- A nut that can rock: it takes an M14 x 2 adjusting screw and turns between two plates as the screw's angle changes.
- Plates: steel, 6 mm thick, 56 mm apart inside, each with a 25 mm reamed hole. The screw crosses midway between them, square to the line of the holes.
- Push along the screw: up to 16.7 kN, when a jack's load is set at the edge of its level saddle.
- The part must not drift endwise, and must come out for service.
- The screw is greased and turned by hand under load; the plates are painted.
- Two in each jack, 3,000 a year.

The screw hole takes the middle out of the pin just where bending is greatest, and that settles the material. Half of 16.7 kN acts about 27 mm from each plate's support, 225 N m, on the two strips left beside a 14 mm hole. Their section modulus is only about 354 mm³, so they see some 640 MPa. Plain carbon steel would yield; the part is 42CrMo4 bar, bought quenched and tempered to 30 HRC, so it needs no heat treatment after turning.

The pin is 24.9 mm in diameter, 0.1 mm under the plates' holes. Two flats, 20 mm apart, give the drill and tap a square start and leave 20 mm of thread.

Circlip grooves lie 0.5 mm outside each plate and hold the pin endwise, yet let it come out. Overall it is 76.4 mm long. It is zinc plated, with the thread masked so that the screw still runs freely.

CAD program (CadQuery, mm):

```python
"""Nut trunnion."""

import cadquery as cq

PLAY = 0.1  # of the pin in the plates' holes, on diameter
OUTER = 68
TRUNNION_D = 25
TRUNNION_FLATS = 20
SCREW_D = 14
CIRCLIP = {12: (11.5, 1, 1.8, 3.3), 16: (15.2, 1, 2.2, 3.7), 25: (23.9, 1.2, 3, 4.4), 28: (26.6, 1.5, 3.2, 4.7)}
CLIP_PLAY, CLIP_END = 0.5, 2.5


def groove(d, z0, z1):
    """An outside groove down to d."""
    return cq.Workplane("XY", origin=(0, 0, min(z0, z1))).circle(d).circle(d / 2).extrude(abs(z1 - z0))


def flats(across, z0, z1):
    """What is cut away to leave two flats that face along y, the screw's direction."""
    return (
        cq.Workplane("XY", origin=(0, 0, z0))
        .rarray(1, across + 20, 1, 2)
        .rect(100, 20)
        .extrude(z1 - z0)
    )


def make_pin(d, span):
    """A pin with a circlip groove outside each end of its span."""
    root, t = CIRCLIP[d][:2]
    inside = span / 2 + CLIP_PLAY
    end = inside + t + CLIP_END
    pin = (
        cq.Workplane("XY")
        .circle((d - PLAY) / 2)
        .extrude(end, both=True)
        .faces("<Z or >Z")
        .edges()
        .chamfer(0.5)
    )
    for s in (-1, 1):
        pin = pin.cut(groove(root, s * inside, s * (inside + t + 0.1)))
    return pin


d = TRUNNION_D
span = OUTER
land = TRUNNION_FLATS
hole = SCREW_D

cross_hole = cq.Workplane("XZ").circle(hole / 2).extrude(100, both=True)

result = (
    make_pin(d, span)
    .cut(flats(TRUNNION_FLATS, -land / 2, land / 2))
    .cut(cross_hole)
)
```
